The top flange of an upright quartz tube rides on the tube's end, and this part steadies it without carrying it. Sizes are from the tube's axis and the underside of the flange's 88 mm rim. A 64 mm sleeve hangs from the rim. Two shoulder screws, 5 mm thick and 10 mm long under 9 mm heads, hang from it 33 mm to each side and 19 mm behind the axis. They must let the flange sink 3 mm and rise 5 mm. Three M5 screw tips reach 3 mm below the rim: 38 mm behind, and 33 mm to each side, 19 mm in front. Two arms, 122 mm apart inside and each adjustable by 1.5 mm to either side, hold the part by M5 screws through slots 15 mm below the rim, from 44 mm in front to 96 mm behind. The heater's casing lies 122 mm below the rim. If the seals slip, gas lifts the flange with 39 N. A year's build takes 300.

Tubes differ in length, so the flange has to float, and this part guides it. The shoulder screws set the sheet: of their 10 mm, 3 mm is for sinking and 5 mm for rising, which leaves 2 mm of thickness. I use S235, laser cut and folded.

The sleeve passes a 65 mm hole with 0.5 mm a side. The shoulders pass 6.6 mm holes with 0.8 mm a side, so they slide without jamming, and their 9 mm heads still catch underneath. If gas lifts the flange, each head holds 39 / 2 = 20 N. Three more holes of 6.6 mm make room for the screw tips when the flange sits low.

Lips 23 mm deep at both sides and the front keep the 122 × 136 mm plate flat. The side lips also take pressed-in M5 nuts, 12 mm below the top and clear of the bend. There are three a side, spread over 93 mm, so that the tray stays level in the arms' slots.

The part in CadQuery (millimetres):

```python
"""Tray. It steadies the top flange, whose collar and guide screws slide in its holes.

The tube's axis is x = y = 0 and +Y points to the rear; z = 0 is the tray's top, 3 mm below the underside of the flange's rim.
"""

import math
import cadquery as cq

MEDIUM = 2  # the tray's sheet
PLATE = 3  # thickness of the arms
CLEAR = {3: 3.4, 4: 4.5, 5: 5.5, 6: 6.6}  # clearance holes
CLINCH = {3: (4.2, 6.3, 1.5), 4: (5.4, 7.9, 2), 5: (6.4, 8.7, 2), 6: (8.7, 11, 4)}  # shank, body, height
UPPER_W = 128
UPPER_Z = 900
TRAY_SCREWS = (-15, 52, 78)
TRAY_FRONT, TRAY_BACK, TRAY_H = -48, 88, 23
TUBE_L = 600
SHELF_Z = 321  # the lower flange stands here
FLANGE_T = 7
FLANGE_GAP = 2
FLANGE_PCD = 76
COLLAR_D = 64
CAP_FLOOR = 4
PAD_T = 1
CAP_TOP = SHELF_Z + TUBE_L + 2 * (CAP_FLOOR + PAD_T)
FLOAT = 3  # the top flange rides on the tube, this far above its tray
TRAY_Z = CAP_TOP - 2 * FLANGE_T - FLANGE_GAP - FLOAT
BOTH = (-1, 1)


def polar(radius, angle):
    return radius * math.cos(math.radians(angle)), radius * math.sin(math.radians(angle))


def block(width, y0, y1, top):
    """A block from the tray's lower edge up to a height, centred across the tray."""
    return cq.Workplane("XY", origin=(0, y0, -TRAY_H)).box(
        width, y1 - y0, TRAY_H + top, centered=(True, False, False)
    )


FLANGE_SPOTS = [polar(FLANGE_PCD / 2, 90 + 120 * k) for k in range(3)]
SEAT_SPOTS = [polar(FLANGE_PCD / 2, 90 + 60 * s) for s in BOTH]  # the two shoulder screws

half, bend = UPPER_W / 2 - PLATE, 2 * MEDIUM

# top and side walls
sides = "|Y and >Z"
channel = (
    block(2 * half, TRAY_FRONT + bend, TRAY_BACK, 0)
    .edges(sides)
    .fillet(bend)
    .cut(block(2 * (half - MEDIUM), TRAY_FRONT + bend, TRAY_BACK, -MEDIUM).edges(sides).fillet(MEDIUM))
)

# front wall, wider below its bend
front = "|X and >Z and <Y"
lip = (
    block(2 * (half - bend), TRAY_FRONT, 0, 0)
    .edges(front)
    .fillet(bend)
    .cut(block(2 * (half - bend), TRAY_FRONT + MEDIUM, 0, -MEDIUM).edges(front).fillet(MEDIUM))
)
apron = block(2 * (half - 0.5), TRAY_FRONT, TRAY_FRONT + MEDIUM, -bend - 1)

collar_hole = cq.Workplane("XY").circle(COLLAR_D / 2 + 0.5).extrude(-MEDIUM)
flange_holes = (
    cq.Workplane("XY")
    .pushPoints(SEAT_SPOTS + FLANGE_SPOTS)  # the flange screws' tips pass through too
    .circle(CLEAR[6] / 2)
    .extrude(-MEDIUM)
)
side_holes = (
    cq.Workplane("YZ")
    .pushPoints([(y, UPPER_Z - TRAY_Z) for y in TRAY_SCREWS])
    .circle(CLINCH[5][0] / 2)
    .extrude(half, both=True)
)

result = channel.union(lip).union(apron).cut(collar_hole).cut(flange_holes).cut(side_holes)
```
